- A curtain across the front mouth of a sweeper's suction head. It keeps the air fast near the floor, yet lets litter up to 20 mm in.
- Datum: the floor and the middle of the head.
- Mouth: the steel above it is 594 mm wide and ends 25 mm over the floor. At each end a block fills the last 14 mm, 2 mm behind the steel's front face, so 566 mm is open.
- Fixing places: four M3 threads in the steel's front face, 40 mm high, at 85 and 255 mm each side of the middle. A strip 12 mm high clamps the part there.
- Behind the mouth a brush roller, 40 mm across when new, turns on an axis 44 mm behind the steel's front face and 18 mm high. The part must not reach it.
- Grit should enter without lifting the curtain.
- The lower edge wears, and fitters should be able to make up 4 mm of wear.
- 200 a year.

Suction and light litter must be able to move this curtain, so it is thin: 0.8 mm NBR. It is 594 mm long and hangs from 48 mm down to 1 mm above the floor.

Seventeen slits, 35 mm apart, run up to the steel's edge at 25 mm. Each flap between two slits folds in on its own, so one nut doesn't open the whole mouth. The last slit at each end is 280 mm from the middle, 3 mm short of the end block. Without it the end flap would be 51 mm wide, and couldn't fold freely, because its outer 14 mm would hang in front of the block. With it, the end flap is as wide as the others, and only a strip 16 mm wide stays hanging at the block. A flap is 24 mm long, and the new roller begins 24.5 mm from the edge on which it folds, so it just swings clear.

Eight notches, 14 mm wide and 11 mm deep, let grit in while the flaps hang still. Each sits on a slit, at every second one.

The four screw holes are slots with 4 mm of travel, so a worn lip is set lower. Everything is cut in one pass by laser from flat sheet.

The part in CadQuery (millimetres):

```python
"""Front lip. Grit comes in through the notches, and larger litter under the flaps.
It is drawn lying flat: x runs along the mouth from the head's middle, and y is the height over the floor."""

import cadquery as cq

CLEAR = {3: 3.4, 4: 4.5, 5: 5.5, 6: 6.6, 8: 9}
HEAD_HALF = 305
END_T = 8
MOUTH_Z = 25  # behind the front lip the steel ends this high, and the flaps swing right up to it clear of the tufts
CHANNEL_HALF = HEAD_HALF - END_T
LIP_Z = (1, 48)
LIP_NOTCH = (14, 11)
LIP_NOTCH_STEP = 70
FLAP_W, FLAP_T, FLAP_SLIT = 35, 0.8, 1.2  # the front lip is slit into light flaps, which the suction draws ajar and litter folds in
LIP_SCREW_X, LIP_SCREW_Z, LIP_WEAR = (-255, -85, 85, 255), 40, 4  # slots let a worn lip be set lower


def rubber_lip(t):
    return (
        cq.Workplane("XY")
        .moveTo(0, sum(LIP_Z) / 2)
        .rect(2 * CHANNEL_HALF, LIP_Z[1] - LIP_Z[0])
        .extrude(t)
        .edges("|Z")
        .fillet(1)
        .pushPoints([(x, LIP_SCREW_Z + LIP_WEAR / 2) for x in LIP_SCREW_X])
        .slot2D(LIP_WEAR + CLEAR[3], CLEAR[3], 90)
        .cutBlind(t)
    )


slits = (
    cq.Workplane("XY")
    .pushPoints([(FLAP_W * k, 0) for k in range(-8, 9)])  # the outermost two free the end flaps from the end blocks
    .slot2D(2 * MOUTH_Z, FLAP_SLIT, 90)
    .extrude(FLAP_T)
)

notches = (
    cq.Workplane("XY")
    .pushPoints([(LIP_NOTCH_STEP * (k - 3.5), LIP_Z[0]) for k in range(8)])
    .rect(LIP_NOTCH[0], 2 * LIP_NOTCH[1])
    .extrude(FLAP_T)
    .edges("|Z")
    .fillet(2)
)

result = rubber_lip(FLAP_T).cut(slits).cut(notches)
```
